The right front post of a robot's body, 655 mm high, carries one side of a sliding door, its belt drive and a removable side wall; 2,000 are needed a year. With x outward from its inner face, y back from its front edge and z up from its foot, a 12 mm linear rail with holes every 25 mm stands on the face at x = 4, y = 26, centred at z = 354.5; a bearing housing with a 26 mm spigot sits at y = 57, z = 47, and a belt idler at y = 57, z = 427. M5 screws enter both ends at x = 5, y = 5 and 100, a shelf is screwed on at y = 89, z = 261 and 283, and the wall hooks on with three 25 mm washers at x = 15.8, y = 120.5. Two rubber buffers with M4 studs stop the door at y = 26, z = 63.5 and 645.5. Two end switches are held by M3 screws at y = 74, one at z = 80 and 88, the other at z = 351 and 359; their leads pass through grommets in 16 mm holes at y = 74, z = 181 and 226. The left post is the mirror image of this one, with the same holes; only there a latch with an 8 mm bolt sits at y = 74, z = 279, with an M3 screw 10 mm above and below the bolt. The front edge shows through a dark slot; the door pulls with 50 N, and a push at the top brings 20 N.

Many of these interfaces run the full height or repeat at both ends, so they belong in an extruded section. I use 6063, sawn to 655 mm, then drilled and bored on the mill.

The section is a channel with a 4 mm web, 105 mm deep, open outward. Rail, housing and idler sit on the web's outer face, which gives them one common plane. A port of 4.2 mm in each corner is tapped M5 at both ends, 15 mm deep, so no end plates are needed.

At the back a 3 mm fin runs down the post at x = 16 and reaches to y = 115. The washers slip behind it and overlap it by about 7 mm, so the wall comes off without screws at this edge. At the front a 3 mm lip forms the visible edge of the slot.

The rail is held at five of its holes, into M3 threads in the web. Black anodising keeps the slot dark.

CAD program (FreeCAD, mm):

```python
"""Right post.

x = 0 and y = 0 are the robot's middle: the post's inner face lies at x = 172, its front edge at y = -175.
The solid's foot is at z = 0, but the heights in the constants count from the robot's floor, 239 below the foot.
"""

import FreeCAD as App
import Part
from FreeCAD import Vector

CLEAR = {3: 3.4, 4: 4.5, 5: 5.5, 6: 6.6}  # clearance holes by thread
PLATE_T = 3
TAP_DEPTH = 15
SILL_Z = 236
FLOOR_TOP = SILL_Z + PLATE_T
WALL_TOP = 894
POST_X, POST_T, POST_H = 172, 4, WALL_TOP - FLOOR_TOP
POST_FACE = POST_X + POST_T
POST_FRONT, POST_REAR, POST_LIP, POST_LIP_X = -175, -70, 3, 187
FIN_X, FIN_L = 188, 10
PORT_D, PORT_HOLE = 10, 4.2
FRONT_PORTS = [(POST_X + PORT_D / 2, POST_FRONT + PORT_D / 2), (POST_X + PORT_D / 2, POST_REAR - PORT_D / 2)]
SHELF_SCREW_Y = (-86, 190)
SHELF_SCREW_Z = (500, 522)
DOOR_H, DOOR_SHUT, DOOR_TRAVEL, DOOR_DROP = 366, 916, 275, 180
DOOR_Z = DOOR_SHUT - DOOR_DROP - DOOR_H
BLADE_H = 300
BLADE_RISE = 31
EAR_H = 30
BLADE_Z = DOOR_Z + BLADE_RISE
BLADE_LOW = BLADE_Z + DOOR_DROP - DOOR_TRAVEL
RAIL_Y, RAIL_SIZE, RAIL_PITCH = -149, (12, 8, 570), 25  # MGN12
RAIL_MID = BLADE_LOW + (BLADE_H + DOOR_TRAVEL) / 2
RAIL_SCREW_Z = [RAIL_MID + k * RAIL_PITCH for k in (-11, -5, 0, 5, 11)]
BUFFER_D = 12
BUFFER_Z = [RAIL_MID + s * (RAIL_SIZE[2] + BUFFER_D) / 2 for s in (-1, 1)]
SHAFT_Y = -118
SHAFT_Z = 286
HOUSING_SPIGOT = 26
HOUSING_SCREWS = 35
BELT_PITCH = 2
BELT_LENGTH = 800
PULLEY_TEETH = 20
DOOR_PER_TURN = BELT_PITCH * PULLEY_TEETH
IDLER_Z = SHAFT_Z + (BELT_LENGTH - DOOR_PER_TURN) / 2
IDLER_SCREWS = (22, 42)
SWITCH_Y, SWITCH_Z, SWITCH_SCREWS = -101, (BLADE_LOW, BLADE_LOW + DOOR_TRAVEL + EAR_H), (13, 21)
SWITCH_LEAD_Z = (420, 465)
LEAD_HOLE = 16
LATCH_Y = -101
LATCH_Z = 518
LATCH_SCREWS = [(0, -10), (0, 10)]
BOLT_HOLE = 8.5


def pair(pitch, v=0):
    return [(-pitch / 2, v), (pitch / 2, v)]


def shifted(spots, u, v):
    return [(a + u, b + v) for a, b in spots]


def holes(points, axis, d, depth):
    """Cutters that reach so far on both sides of the points."""
    return [Part.makeCylinder(d / 2, 2 * depth, p - axis * depth, axis) for p in points]


def front_section():
    """A channel with a screw port in each corner. Its front lip is the dark edge of the door's slot; the side wall hooks behind its fin."""
    port, (y0, y1) = POST_X + PORT_D, (POST_FRONT, POST_REAR)
    corners = [(POST_X, y0), (POST_LIP_X, y0), (POST_LIP_X, y0 + POST_LIP), (port, y0 + POST_LIP), (port, y0 + PORT_D), (POST_FACE, y0 + PORT_D),
               (POST_FACE, y1 - PORT_D), (port, y1 - PORT_D), (port, y1 - POST_LIP),
               (FIN_X + POST_LIP, y1 - POST_LIP), (FIN_X + POST_LIP, y1 + FIN_L), (FIN_X, y1 + FIN_L), (FIN_X, y1), (POST_X, y1)]
    return Part.Face(Part.makePolygon([Vector(x, y, 0) for x, y in corners + corners[:1]]))


SWITCH_FEET = [(SWITCH_Y, z + way * d) for z, way in zip(SWITCH_Z, (1, -1)) for d in SWITCH_SCREWS]
HOUSING_FEET = [(SHAFT_Y + y, SHAFT_Z) for y, _ in pair(HOUSING_SCREWS)]
IDLER_FEET = [(SHAFT_Y, IDLER_Z + z) for z in IDLER_SCREWS]
LATCH_AT, LATCH_FEET = [(LATCH_Y, LATCH_Z)], shifted(LATCH_SCREWS, LATCH_Y, LATCH_Z)
WEB_THREADS = {3: shifted([(RAIL_Y, z) for z in RAIL_SCREW_Z] + SWITCH_FEET, 0, -FLOOR_TOP),
               4: shifted([(RAIL_Y, z) for z in BUFFER_Z] + HOUSING_FEET + IDLER_FEET, 0, -FLOOR_TOP)}
WEB_HOLES = {CLEAR[4]: [(SHELF_SCREW_Y[0], z - FLOOR_TOP) for z in SHELF_SCREW_Z],
             CLEAR[3]: shifted(LATCH_FEET, 0, -FLOOR_TOP), BOLT_HOLE: shifted(LATCH_AT, 0, -FLOOR_TOP)}
WEB_BORES = {HOUSING_SPIGOT: [(SHAFT_Y, SHAFT_Z - FLOOR_TOP)],
             LEAD_HOLE: shifted([(SWITCH_Y, z) for z in SWITCH_LEAD_Z] + [(SHAFT_Y, IDLER_Z)], 0, -FLOOR_TOP)}  # the last one clears the idler's nut


def port_threads(ports):
    cutters = []
    for z in (0, POST_H):
        cutters += holes([Vector(x, y, z) for x, y in ports], Vector(0, 0, 1), 5, TAP_DEPTH)
    return cutters


def make_right_post():
    post = front_section().extrude(Vector(0, 0, POST_H))
    post = post.makeFillet(1, [e for e in post.Edges if e.BoundBox.ZLength > POST_H / 2])
    post = post.cut(holes([Vector(x, y, 0) for x, y in FRONT_PORTS], Vector(0, 0, 1), PORT_HOLE, POST_H + 1))
    post = post.cut(port_threads(FRONT_PORTS))
    cutters = []
    for d, spots in (*WEB_THREADS.items(), *WEB_HOLES.items(), *WEB_BORES.items()):
        cutters += holes([Vector(POST_X, y, z) for y, z in spots], Vector(1, 0, 0), d, POST_T + 1)
    return post.cut(cutters)


result = make_right_post()
Part.show(result)
```
